Guard rail, main member. One runs along each side of the robot above the track, to keep walls off the track and to give the crew something to hold. With two a robot we need 24 a year.

Datum: turret axis, y toward the stern. The rail's axis runs straight at x = 344, z = 330. The track's outer face is at x = 330, and the rail may not stand out beyond x = 360. It should guard at least from y = -290 to 680, and end before y = -450 and 790.

Welded supports meet it at y = -146, 238 and 556; they are steel, and will be shaped to fit. On one side a camera mast clamps on at y = 606.

Load: four people may lift the 210 kg robot by the rails' ends, 515 N each. It lives outdoors and gets scraped.

Lifting by the ends decides the section. The front end stands 159 mm beyond its support, so the bending there is 515 N x 0.159 m = 82 N m, right at a weld.

Tube of 22 x 2 mm has a section modulus of 577 mm³, which gives 142 MPa. S355 carries that with a factor of 2.5. Aluminium 6061 of the same size would not: beside a weld it softens to a yield of about 110 MPa. Steel also welds straight to the supports.

At 22 mm the rail suits a gloved hand and reaches x = 355, inside the limit.

It is a plain straight piece, sawn to 1005 mm, from y = -305 to 700. There are no holes, so water can't enter along its length, and the open ends take plugs. It is painted after welding.

The part in OpenSCAD (millimetres):

```openscad
// Rail, drawn about its own axis: z = 0 is the front end, at the robot's y = -305, and z runs toward the stern.

$fn = 96;

RAIL_D = 22;
RAIL_WALL = 2;
RAIL_ENDS = [-305, 700];

eps = 0.01;

d = RAIL_D;
length = RAIL_ENDS[1] - RAIL_ENDS[0];

difference() {
    cylinder(d = d, h = length);
    translate([0, 0, -eps])
        cylinder(d = d - 2 * RAIL_WALL, h = length + 2 * eps);
}
```
